This part ties a turntable to a gauge column and closes a 422 × 358 mm housing (rear corners R20, console edge at y −94). Origin: housing centre, on its rim; mm.

- Housing threads: M5 at (±201, −70) and (±201, 150).
- Spindle housing, from below at (−80.5, 25): pilot Ø70 × 3, neck Ø60, six M5 on Ø85. Seal the neck against spills.
- Column, on top at (115.5, 116). From there: M6 at (±46, −30) and (±46, 32); Ø5 dowels at (±30, −30); flange Ø54 hanging through; cable Ø12 at (20, 38); M3 at (±15, −50.5).
- M4 from below: (−136.5, 147), (−24.5, 103), (−24.5, 147); (11.5 and 47.5, 68 and 164); (3, 16), (3, 34); (163, 167), this last for the protective earth lead.
- Platter turns 16.5 above the rim.
- Load: turntable 18 kg, column 8.5 kg.
- Mass: 5 kg at most. 100 a year.

Turntable and gauge must not move against each other, so one solid plate carries both. Aluminium 6061-T6 keeps it near 3.6 kg; the same plate in steel would exceed 10 kg. It is milled from both sides and black anodised against spills and wiping. Anodising insulates, so the earth terminal at (163, 167) goes on with a serrated washer that bites through to bare metal.

The thickness is 12 mm. M5 threads from below are 8.5 mm deep with core holes of 10.1 mm, which leaves 1.9 mm of unbroken top, and 0.6 mm over the point of a 118° drill; a 10 mm plate would be pierced and let water through. The top stays 4.5 mm below the platter.

The spindle's pilot enters a 70 mm recess, 3.5 mm deep. Above it, a 65.5 mm step leaves 1.5 mm of height over the pilot for an O-ring of 2 mm cord, which seals the neck. A 56 mm hole clears the column's hanging flange.

The housing screws are counterbored into the top. The plate reaches to y −97, so it covers the console's edge, and its front has a 5 mm bevel.

The model, in FreeCAD:

```python
"""Deck. The measuring frame: the spindle hangs under it and the column stands on it."""

import FreeCAD as App
import Part
from FreeCAD import Vector
from math import cos, pi, radians, sin, sqrt

PITCH = {3: 0.5, 4: 0.7, 5: 0.8, 6: 1, 8: 1.25}
TAP_DRILL = {3: 2.5, 4: 3.3, 5: 4.2, 6: 5, 8: 6.8}
CLEARANCE = {3: 3.4, 4: 4.5, 5: 5.5, 6: 6.6, 8: 9}
COUNTERBORE = {3: (6.5, 4.5), 4: (7.5, 4.5), 5: (9.5, 5.5), 6: (11, 6.5), 8: (15, 8.5)}
REAM_STOCK, REAM_RUN_OUT = 0.2, 0.75  # the drill before a reamer is so much smaller, and goes so much deeper
WIDTH, DEPTH, CORNER_R = 422, 358, 20
DECK_T, DECK_FRONT, DECK_BEVEL, DECK_NOSE_R = 12, -97, 5, 2
DECK_SCREW_X, DECK_SCREW_Y, DECK_SCREW_SPAN = 201, 40, 220
DECK_SCREWS = [(i * DECK_SCREW_X, DECK_SCREW_Y + j * DECK_SCREW_SPAN / 2) for i in (-1, 1) for j in (-1, 1)]
DECK_TAP = 8.5  # blind threads in the underside
DECK_EARTH_AT = (163, 167)
TABLE_X, TABLE_Y = -80.5, 25
NECK_D = 60
NECK_HOLE_D = NECK_D + 0.2
NECK_SEAL_D = NECK_D + 5.5
NECK_SEAL_H = 1.5
CARTRIDGE_PCD = 85
PILOT_D, PILOT_H = 70, 3
BELT_PITCH = 5
PITCH_LINE = 0.57
MOTOR_TEETH, TABLE_TEETH, SCREW_TEETH, TABLE_BELT_L, LIFT_BELT_L = 20, 60, 40, 410, 325
LIFT_SLOTS = (96, 36)
TABLE_SLOTS = (112, 44)
HOME_R = 67.5
HOME_SCREWS = [(16, -9), (16, 9)]
COLUMN_X = 115.5
COLUMN_Y = 116
COLUMN_SCREWS = [(x, y) for x in (-46, 46) for y in (-30, 32)]
COLUMN_DOWELS, DOWEL_D, DOWEL_L = [(-30, -30), (30, -30)], 5, 16
CABLE_HOLE_AT, CABLE_HOLE_D = (20, 38), 12
SUPPORT_FLANGE_D = 54
BELLOWS_SCREW_SPAN = 30
BELLOWS_Y = -50.5
BELLOWS_SCREWS = [(i * BELLOWS_SCREW_SPAN / 2, BELLOWS_Y) for i in (-1, 1)]
UP = Vector(0, 0, 1)
DOWN = Vector(0, 0, -1)


def pulley_radius(teeth):
    """Outside radius of a 5M pulley."""
    return teeth * BELT_PITCH / (2 * pi) - PITCH_LINE


def centre_distance(teeth, belt_length):
    """From the motor's pulley to the driven one."""
    free = belt_length - (teeth + MOTOR_TEETH) * BELT_PITCH / 2
    return (free + sqrt(free**2 - 8 * (pulley_radius(teeth) - pulley_radius(MOTOR_TEETH)) ** 2)) / 4


GEARBOX = Vector(TABLE_X, TABLE_Y + centre_distance(TABLE_TEETH, TABLE_BELT_L), 0)
LIFT_MOTOR = Vector(COLUMN_X - centre_distance(SCREW_TEETH, LIFT_BELT_L), COLUMN_Y, 0)


def level(z, points, centre=(0, 0)):
    """Places of a plan pattern at one height."""
    return [Vector(centre[0] + x, centre[1] + y, z) for x, y in points]


def circle_of(pcd, count, start=0):
    return [(pcd / 2 * cos(radians(start + 360 * k / count)), pcd / 2 * sin(radians(start + 360 * k / count))) for k in range(count)]


def corners_of(x_span, y_span, centre=(0, 0)):
    return [(centre[0] + i * x_span / 2, centre[1] + j * y_span / 2) for i in (-1, 1) for j in (-1, 1)]


def drill(places, diameter, depth, into=DOWN):
    return [Part.makeCylinder(diameter / 2, depth, place, into) for place in places]


def tap_blind(places, size, depth, into=DOWN):
    """A thread, with its core hole two pitches deeper."""
    return drill(places, TAP_DRILL[size], depth + 2 * PITCH[size], into) + drill(places, size, depth, into)


def counterbore(places, size, depth):
    return drill(places, CLEARANCE[size], depth) + drill(places, *COUNTERBORE[size])


def upright_edges(shape):
    return [e for e in shape.Edges if e.BoundBox.ZLength > DECK_T / 2]


TABLE_SLOT_PLACES = corners_of(*TABLE_SLOTS)[1:]  # the motor lies under the fourth corner
BRACKET_SCREWS = [(GEARBOX.x + x, GEARBOX.y + y) for x, y in TABLE_SLOT_PLACES] + corners_of(*LIFT_SLOTS[::-1], (LIFT_MOTOR.x, LIFT_MOTOR.y))
HOME_BRACKET_SCREWS = [(TABLE_X + HOME_R + x, TABLE_Y + y) for x, y in HOME_SCREWS]

deck = Part.makeBox(WIDTH, DEPTH / 2 - DECK_FRONT, DECK_T, Vector(-WIDTH / 2, DECK_FRONT, 0))
deck = deck.makeFillet(CORNER_R, [e for e in upright_edges(deck) if e.CenterOfMass.y > 0])
deck = deck.makeFillet(DECK_NOSE_R, [e for e in upright_edges(deck) if e.CenterOfMass.y < 0])

bevel = Part.Face(Part.makePolygon([
    Vector(-WIDTH / 2, DECK_FRONT, DECK_T - DECK_BEVEL),
    Vector(-WIDTH / 2, DECK_FRONT + DECK_BEVEL, DECK_T),
    Vector(-WIDTH / 2, DECK_FRONT, DECK_T),
    Vector(-WIDTH / 2, DECK_FRONT, DECK_T - DECK_BEVEL),
]))
deck = deck.cut(bevel.extrude(Vector(WIDTH, 0, 0)))

holes = counterbore(level(DECK_T, DECK_SCREWS), 5, DECK_T)

# Seats and threads for spindle, column, brackets and earth lead
table = (TABLE_X, TABLE_Y)
holes += drill(level(0, [table]), NECK_HOLE_D, DECK_T, UP)
holes += drill(level(0, [table]), NECK_SEAL_D, PILOT_H + NECK_SEAL_H, UP)
holes += drill(level(0, [table]), PILOT_D, PILOT_H + 0.5, UP)
holes += tap_blind(level(0, circle_of(CARTRIDGE_PCD, 6), table), 5, DECK_TAP, UP)

column = (COLUMN_X, COLUMN_Y)
holes += drill(level(DECK_T, [column]), SUPPORT_FLANGE_D + 2, DECK_T)
holes += drill(level(DECK_T, COLUMN_SCREWS, column), 6, DECK_T)
holes += drill(level(DECK_T, COLUMN_DOWELS, column), DOWEL_D - REAM_STOCK, DOWEL_L / 2 + REAM_RUN_OUT)
holes += drill(level(DECK_T, COLUMN_DOWELS, column), DOWEL_D, DOWEL_L / 2)
holes += drill(level(DECK_T, [CABLE_HOLE_AT], column), CABLE_HOLE_D, DECK_T)
holes += tap_blind(level(DECK_T, BELLOWS_SCREWS, column), 3, 7)

holes += tap_blind(level(0, [*BRACKET_SCREWS, *HOME_BRACKET_SCREWS, DECK_EARTH_AT]), 4, DECK_TAP, UP)

for hole in holes:
    deck = deck.cut(hole)

result = deck.removeSplitter()
Part.show(result)
```
